Two shafts in line, each in its own bearings, have to turn as one at 24,500 rpm and pass up to 0.59 N·m in one direction. One belongs to a motor, the other to a gear head that is screwed on and off, so the connection must slide together blind.

Both shafts end in a hexagon 6 mm across flats, with its corners turned down to 6.8 mm. From the front shaft's shoulder as datum, its hexagon reaches to 9 mm; the other starts at 10.5 mm and ends at its own shoulder at 18.5 mm. When the head is screwed in one turn further, the shoulders come 1 mm closer. Small misalignment is to be expected.

At both ends the connection runs inside fixed rings of 13 mm bore. Oil mist is present. Make 400 a year.

A plain sleeve with a hexagon right through it joins the shafts, slides on blind and needs no fastening. The hole is 6.1 mm across flats on 6 mm shafts, and that 0.1 mm lets it tilt a little when the axes don't quite meet.

With the head screwed in, 17.5 mm remain between the shoulders, so I make the sleeve 17 mm long. Normally it floats by 1.5 mm. Pushed fully to the front it still covers 6.5 mm of the rear hexagon.

It is 12 mm outside, which leaves 0.5 mm all round in the fixed rings and 2.5 mm of steel over the hexagon's corners. The material is 42CrMo4, turned and broached, then hardened because the flats rub. A 6.3 mm bore guides the broach. The outside is ground last, so that it runs in balance at this speed. Both ends have 0.5 mm chamfers inside to find the shafts.

CAD program (CadQuery, mm):

```python
"""Coupling. Z starts at its front end, which floats 0 to 1.5 mm behind the front shaft's shoulder."""

from math import cos, pi, sin
import cadquery as cq

LEAD_IN = 0.5
HEX_AF = 6
HEX_PLAY, HEX_PILOT_D = 0.1, 6.3
COUPLING_D, COUPLING_L = 12, 17

# corners of the hexagon, the first on +X
hex_radius = (HEX_AF + HEX_PLAY) / 2 / cos(pi / 6)
hex_points = [
    (hex_radius * cos(k * pi / 3), hex_radius * sin(k * pi / 3)) for k in range(6)
]
hexagon = cq.Workplane("XY").polyline(hex_points).close().extrude(COUPLING_L)

coupling = (
    cq.Workplane("XY")
    .circle(COUPLING_D / 2)
    .circle(HEX_PILOT_D / 2)
    .extrude(COUPLING_L)
    .faces("<Z or >Z")
    .edges()
    .chamfer(LEAD_IN)
    .cut(hexagon)
)

result = coupling
```
